Valves and terminals sit in a room at the back of a cast housing, and a fitter must be able to open it. The housing's rear face is 207 mm wide and 358 mm high. From its lower corner on the cradle side, the opening spans 16 to 191 mm across and 14 to 342 mm up. M5 threads stand at 8 and 199 mm across, at heights of 7, 121, 235 and 331 mm, with two more at 103 mm across, 7 and 350 mm up. A 1 mm rubber gasket lies under the cover. Coolant splashes it; there is no other load. Make 150 a year, to stay within the housing's outline.

This is a large, unloaded lid, so its stiffness between screws matters more than strength. A flat sheet of DC01, 2.5 mm thick, weighs about 205 × 356 × 2.5 × 7.85×10⁻⁶ = 1.4 kg, which one person holds easily while starting the screws. Laser cutting makes outline and holes in one go, and powder coating protects it.

At 205 × 356 mm it stays 1 mm inside the housing's edge all round. The sealing land is then 13 mm wide at the bottom and 15 mm on the other sides. Ten 5.5 mm holes follow the threads, with no more than 114 mm between neighbours. The corners are rounded to 4 mm.

The model, in FreeCAD:

```python
"""Rear cover. x runs across from the cradle side and y up; the housing's lower corner on the cradle side lies at x = 258, y = 167. z runs from the cover's outer face towards the housing."""

import FreeCAD as App
import Part
from FreeCAD import Vector


def grid(firsts, seconds):
    return [(a, b) for a in firsts for b in seconds]


SHEET = 2.5  # thin covers and guards
CLEARANCE = {3: 3.4, 4: 4.5, 5: 5.5, 6: 6.6, 8: 9, 10: 11, 12: 13.5, 16: 17.5}
REAR_COVER_X, REAR_COVER_Z = (259, 464), (168, 524)
REAR_COVER_SCREWS = grid((266, 457), (174, 288, 402, 498)) + grid((361,), (174, 517))

thickness = SHEET
holes = [(REAR_COVER_SCREWS, CLEARANCE[5])]

piece = Part.makeBox(
    REAR_COVER_X[1] - REAR_COVER_X[0],
    REAR_COVER_Z[1] - REAR_COVER_Z[0],
    thickness,
    Vector(REAR_COVER_X[0], REAR_COVER_Z[0], 0),
)
corners = [e for e in piece.Edges if e.BoundBox.ZLength > thickness / 2]
piece = piece.makeFillet(4, corners)

for spots, d in holes:
    piece = piece.cut([Part.makeCylinder(d / 2, thickness + 2, Vector(x, y, -1)) for x, y in spots])

result = piece
Part.show(result)
```
